Low on each flank of the robot a small range sensor looks sideways. Its barrel sticks out of the wall and needs a housing that saves it from trolleys and door frames.

Datum is the wall's outer face, at the middle of the flank, heights from the floor. The barrel is 10 mm across, at height 157, and its tip stands 6 mm out. It is glued into your part. The wall is 1.5 mm aluminium with its lower edge at 132; two 2.2 x 6.5 mm tapping screws come through it from inside at ±45 mm, height 157. Tyres below rise to 130.4 at ±75 mm along. Keep within 10 mm of the wall, and leave the sensor a clear view. Mopped floors, knocks. Yearly need: 200.

The barrel has to be shielded without narrowing its view, so the fitting is 6.5 mm thick, half a millimetre more than the barrel stands out. Around the barrel's tip the face is sunk 3.25 mm in a slot 66 x 11 mm, which keeps the view open sideways.

I print it in black PA12 powder: 200 a year is few for a mould, and nylon takes knocks and tapping screws well. The barrel sits in a 10.1 mm bore, a good gap for glue. That is only 0.05 mm a side, and a powder print can come out 0.2 mm too tight, so run a 10.1 mm drill through each bore before the barrel is glued in.

The outline is 116 mm long, enough for the screws at ±45 mm, and spans heights 131 to 169. Its lower edge covers the wall's and still clears the tyres. The screws reach 5 mm past the wall into 1.75 mm pilot holes 5.5 mm deep, so the face stays closed. Large upper corners and a 1 mm chamfer let things slide off. A second slot below matches the first.

CAD program (build123d, mm):

```python
"""Side fitting. Drawn lying on its back: Y is the height above the floor."""

from build123d import *

PILOT = {2.2: 1.75, 2.9: 2.3, 3.5: 2.8}  # pilot holes for tapping screws
FITTING_W, FITTING_Z, FITTING_T, FITTING_R = 116, (131, 169), 6.5, 11
FITTING_SLOT_W, FITTING_SLOTS_Z, RANGER_D = 66, (157, 139), 10
FITTING_SCREW_Y = 45
LOW = (Align.CENTER, Align.CENTER, Align.MIN)


def outline(*points):
    """A polygon; a third number rounds that corner."""
    with BuildSketch() as shape:
        Polygon(*[p[:2] for p in points], align=None)
        for p in points:
            if len(p) > 2:
                fillet(shape.vertices().sort_by_distance((p[0], p[1], 0))[0], p[2])
    return shape.sketch


def mirrored(half):
    """The points of an outline that is symmetric about x = 0, from its right half."""
    return [*half, *[(-p[0], *p[1:]) for p in reversed(half)]]


with BuildPart() as fitting:
    with BuildSketch():
        add(outline(*mirrored([(FITTING_W / 2, FITTING_Z[0], 2), (FITTING_W / 2, FITTING_Z[1], FITTING_R)])))
    extrude(amount=FITTING_T)
    chamfer(fitting.faces().sort_by(Axis.Z)[-1].edges(), 1)
    with BuildSketch(Plane.XY.offset(FITTING_T)):
        with Locations(*[(0, z) for z in FITTING_SLOTS_Z]):
            RectangleRounded(FITTING_SLOT_W, RANGER_D + 1, 3)
    extrude(amount=-FITTING_T / 2, mode=Mode.SUBTRACT)
    with Locations((0, FITTING_SLOTS_Z[0])):
        Hole(RANGER_D / 2 + 0.05)
        with GridLocations(2 * FITTING_SCREW_Y, 0, 2, 1):
            Cylinder(PILOT[2.2] / 2, FITTING_T - 1, align=LOW, mode=Mode.SUBTRACT)

result = fitting.part
```
